Inside a vehicle's cabinet, behind its end wall, a circuit board and a motor driver need a housing. Datum: the wall's inner face, at the centre of its service opening.

- The opening is 320 wide and 230 high. Everything is wired and replaced through it, from outside. A lid of 360 x 280, screwed to the wall's outer face, then shuts it.
- The wall has clearance holes for M5 at 207 to each side, 110 up and down. The screws come from outside, where nobody can hold a nut.
- Contents: a board of 130 x 90 with M3 holes 5 mm in from its edges, and a driver of 70 x 110 x 30 with two M3 ears on its long axis, 124 apart. Both have their plugs on top.
- About a dozen cables enter from below and some leave upward, through 40 mm grommets.
- Free depth behind the wall: 150 mm.
- Dry hall. 40 a year.

The wall itself can be the front, so the housing is an open tray folded from one sheet of 1.52 mm DC01.

It measures 384 x 300, which is 32 and 35 mm beyond the opening on each side and leaves room for cables to bend. The depth of 62 holds the driver's 30 mm on 10 mm standoffs, with 22 left for its plugs. Board and driver stand on the back with their sockets towards the opening, so a fitter sees every plug.

The two sides end in outward flanges of 26 mm, with M5 clinch nuts where the wall's screws arrive. Nobody has to reach behind. The M3 standoffs are clinched in too, so no loose spacer falls among the boards; only the six M3 screws need a careful hand.

Top and bottom fold forward and carry the 40 mm grommet holes. Small reliefs at the corners stay open, which a dry hall allows and which saves welding.

The model, in CadQuery:

```python
"""Control box. Its flanges lie on y = 0. Board and driver stand on its floor, with their sockets towards the lid."""

import cadquery as cq

SIDES = (-1, 1)
SHEET, SHEET_R = 1.52, 1.6
GROMMET_D = 40
EAR = 7
BOARD_INSET = 5
IO_BOARD, IO_BOARD_X = (130, 90), -85
CAB_L = 1090
BOX_W = 384
BOX_DEPTH = 62
BOX_H = 300
BOX_FLANGE = 26
BOX_SCREWS = [(s * (BOX_W / 2 + 15), z) for s in SIDES for z in (-110, 110)]
GROMMET_Y = 510
ROLLER_DRIVER, ROLLER_DRIVER_X = (70, 110, 30), 95


def corners_of(width, length, x=0, y=0):
    return [(x + i * width / 2, y + j * length / 2) for j in SIDES for i in SIDES]


def round_bends(body, middles, radius):
    """Fillets the edges whose middles are given."""
    edges = [body.edges(cq.selectors.NearestToPointSelector(p)).val() for p in middles]
    return body.newObject(edges).fillet(radius)


def ears(size, places):
    """The two screws of each unit."""
    return [(x, y + s * (size[1] / 2 + EAR)) for x, y in places for s in SIDES]


def board_holes(size, x=0, y=0):
    return corners_of(size[0] - 2 * BOARD_INSET, size[1] - 2 * BOARD_INSET, x, y)


FOLD = SHEET + SHEET_R  # what a square bend takes of each flange
IO_HOLES = board_holes(IO_BOARD, IO_BOARD_X)
ROLLER_DRIVER_HOLES = ears(ROLLER_DRIVER, [(ROLLER_DRIVER_X, 0)])

w, h = BOX_W / 2, BOX_H / 2

# floor, side walls and flanges
sides = (
    cq.Workplane("XY")
    .polyline([
        (w + BOX_FLANGE, 0), (w - SHEET, 0), (w - SHEET, SHEET - BOX_DEPTH),
        (SHEET - w, SHEET - BOX_DEPTH), (SHEET - w, 0), (-w - BOX_FLANGE, 0),
        (-w - BOX_FLANGE, -SHEET), (-w, -SHEET), (-w, -BOX_DEPTH),
        (w, -BOX_DEPTH), (w, -SHEET), (w + BOX_FLANGE, -SHEET),
    ])
    .close()
    .extrude(h - FOLD - 1, both=True)
)
inside = [p for s in SIDES for p in ((s * w, -SHEET, 0), (s * (w - SHEET), SHEET - BOX_DEPTH, 0))]
outside = [p for s in SIDES for p in ((s * (w - SHEET), 0, 0), (s * w, -BOX_DEPTH, 0))]
sides = round_bends(sides, inside, SHEET_R)
sides = round_bends(sides, outside, FOLD)

# floor and end walls
ends = (
    cq.Workplane("YZ")
    .polyline([
        (-0.5, h), (-BOX_DEPTH, h), (-BOX_DEPTH, -h), (-0.5, -h),
        (-0.5, SHEET - h), (SHEET - BOX_DEPTH, SHEET - h),
        (SHEET - BOX_DEPTH, h - SHEET), (-0.5, h - SHEET),
    ])
    .close()
    .extrude(w - FOLD - 1, both=True)
)
ends = round_bends(ends, [(0, SHEET - BOX_DEPTH, s * (h - SHEET)) for s in SIDES], SHEET_R)
ends = round_bends(ends, [(0, -BOX_DEPTH, s * h) for s in SIDES], FOLD)

# M5 clinch nuts
nut_holes = cq.Workplane("XZ").pushPoints(BOX_SCREWS).circle(6.4 / 2).extrude(5)
# M3 clinch standoffs
standoff_holes = (
    cq.Workplane("XZ")
    .workplane(offset=BOX_DEPTH - 5)
    .pushPoints(IO_HOLES + ROLLER_DRIVER_HOLES)
    .circle(4.2 / 2)
    .extrude(5)
)
grommet_holes = (
    cq.Workplane("XY")
    .center(0, GROMMET_Y - CAB_L / 2 + SHEET)
    .circle(GROMMET_D / 2)
    .extrude(h, both=True)
)

result = sides.union(ends).cut(nut_holes).cut(standoff_holes).cut(grommet_holes)
```
